Design the stand that lifts a power socket off the top of a servo motor and shelters the leads beneath it. Datum: the motor's flat, bare metal seat, below the socket's centre.

- Seat: four M4 threads, 57 mm across by 24 along the motor. Inside, leave free a cable slot with a rim 34 x 9, centred 12.2 to the rear, an earth screw 9 across, 12 to the side and 9 to the front, and a steel pin 3 across and 4.5 high, 14 to the front.
- Seal on the seat: a 2 mm rubber gasket, 45.4 x 40.2, with a 38 x 34 opening.
- Socket: plate 41 square, M3 x 8 screws on a 31.8 square through 2.9 mm of plate and gasket, barrel 31.75 across. Its rear plug hangs 11.6 below the stand's top.
- Four 2 mm leads loop under the plug, with slack to lift it out.
- Top at most 40 high. IP67. The stand must be earthed through the motor.
- 10,000 a year.

Height comes first. At 29 mm there are 17 mm between plug and seat for the leads to loop.

The stand is a hollow box with tapered walls about 3 to 4 mm thick, pressure die-cast in A380 and milled on both gasket faces. The foot is 64 x 43 mm. It spreads sideways to carry the M4 screws outside the gasket, on ears 5 mm thick.

The gasket lies in a rebate 1.55 mm deep, so tightening squeezes it by 22% and no more. Around the rebate the bare foot meets the bare seat, and that contact earths the stand.

The roof is 3.5 mm thick, too thin for a blind M3 thread. Posts 7 mm across reach 10 mm down from the top at each screw. They hold 6 mm of thread, and the screws use about 5. The opening is 32.2 mm, which clears the barrel.

CAD program (CadQuery, mm):

```python
"""Pedestal."""

from math import radians, tan
import cadquery as cq

STOCK = 0.6
PITCH = {2.5: 0.45, 3: 0.5, 4: 0.7, 5: 0.8, 8: 1.25}
CLEARANCE = {2.5: 2.9, 3: 3.4, 4: 4.5, 5: 5.5}
FOOT_W = 64
FOOT_L = 43
FOOT_T = 5
LIP_T = 2
PEDESTAL_BASE, PEDESTAL_TOP, PEDESTAL_H, PEDESTAL_CORNER = (44, 42), 41, 29, 2.5
FOOT_SCREWS = (57, 24)  # M4, across and along
FOOT_EDGE, ROOF_EDGE = 0.6, 1.4  # radii of the upper edges
ROOM_BASE, ROOM_TOP, ROOF_T, POWER_HOLE, POST_R, POST_H = (38, 34), (35.5, 32.4), 3.5, 32.2, 3.5, 10
ROOF_TAP = 6
GASKET_SET = 1.55
REBATE = (46, 40.6)
REBATE_CORNER = 3.5
POWER_HOLES = 31.8


def lean(height, angle):
    return height * tan(radians(angle))


def corners(across, along=None):
    return [(i * across / 2, j * (along or across) / 2) for i, j in ((1, 1), (-1, 1), (-1, -1), (1, -1))]


def turned(points):
    """A round piece about Z, through corners (r, z)."""
    return cq.Workplane("XZ").polyline(points).close().revolve(360, (0, 0, 0), (0, 1, 0))


def rounded(width, length, radius, z=0):
    return cq.Sketch().rect(width, length).vertices().fillet(radius).moved(cq.Location(cq.Vector(0, 0, z)))


def drill_depth(thread, depth):
    return depth + 1.5 * PITCH[thread] + 0.1


def tapped(thread, depth):
    """Cutter for a blind tapped hole that runs from the origin along -Z."""
    core, deep = (thread - PITCH[thread]) / 2, drill_depth(thread, depth)
    return turned(
        [(0, 0), (thread / 2, 0), (thread / 2, -depth), (core, -depth), (core, -deep), (0, -deep - lean(core, 20))]
    )


def pedestal_casting():
    """The pedestal stands on z = 0, with Y along the motor."""
    low, top = -STOCK, PEDESTAL_H + STOCK
    half = PEDESTAL_TOP / 2
    narrow = half - lean(FOOT_T - LIP_T, 10)
    recess = (
        cq.Workplane("XZ")
        .polyline([(-narrow, LIP_T), (narrow, LIP_T), (half, FOOT_T), (-half, FOOT_T)])
        .close()
        .extrude(FOOT_L, both=True)
    )
    foot = (
        cq.Workplane("XY")
        .placeSketch(rounded(FOOT_W, FOOT_L, 1.5, low))
        .extrude(FOOT_T - low, taper=2)
        .cut(recess)
        .faces(">Z")
        .edges()
        .filter(lambda edge: abs(edge.Center().x) > half + 1)
        .fillet(FOOT_EDGE)
    )
    tower = (
        cq.Workplane("XY")
        .placeSketch(
            rounded(*PEDESTAL_BASE, PEDESTAL_CORNER, 0),
            rounded(PEDESTAL_TOP, PEDESTAL_TOP, PEDESTAL_CORNER, top),
        )
        .loft(ruled=True)
    )
    body = foot.union(tower).faces(">Z").edges().fillet(ROOF_EDGE)

    # blends from the sides into the foot
    side = PEDESTAL_BASE[0] / 2 - (PEDESTAL_BASE[0] - PEDESTAL_TOP) / 2 * FOOT_T / top
    blend = (
        cq.Workplane("XZ")
        .polyline(
            [
                (side - 1, LIP_T),
                (side + 3, LIP_T),
                (side + 3, FOOT_T),
                (side, FOOT_T),
                (side - 0.2, FOOT_T + 3),
                (side - 1, FOOT_T + 3),
            ]
        )
        .close()
        .extrude(PEDESTAL_BASE[1] / 2 - PEDESTAL_CORNER, both=True)
        .edges(cq.selectors.NearestToPointSelector((side, 0, FOOT_T)))
        .fillet(1.5)
    )
    body = body.union(blend).union(blend.mirror("YZ"))

    room = (
        cq.Workplane("XY")
        .placeSketch(rounded(*ROOM_BASE, 2, low), rounded(*ROOM_TOP, 2, PEDESTAL_H - ROOF_T))
        .loft(ruled=True)
    )
    body = body.cut(room)

    # posts for the receptacle's screws
    for x, y in corners(POWER_HOLES):
        post = cq.Solid.makeCone(POST_R - 0.2, POST_R + 0.2, POST_H - 1, cq.Vector(x, y, PEDESTAL_H - POST_H))
        body = body.union(cq.Workplane(obj=post))

    return body.cut(
        turned(
            [
                (0, PEDESTAL_H - ROOF_T),
                (POWER_HOLE / 2, PEDESTAL_H - ROOF_T),
                (POWER_HOLE / 2 + 0.35, top),
                (0, top),
            ]
        )
    )


pedestal = (
    pedestal_casting()
    .intersect(cq.Workplane("XY").box(2 * FOOT_W, 2 * FOOT_L, PEDESTAL_H, centered=(True, True, False)))
    .cut(cq.Workplane("XY").placeSketch(rounded(*REBATE, REBATE_CORNER)).extrude(GASKET_SET))
    .cut(cq.Workplane("XY").pushPoints(corners(*FOOT_SCREWS)).circle(CLEARANCE[4] / 2).extrude(2 * FOOT_T))
)
for x, y in corners(POWER_HOLES):
    pedestal = pedestal.cut(tapped(3, ROOF_TAP).translate((x, y, PEDESTAL_H)))

result = pedestal
```
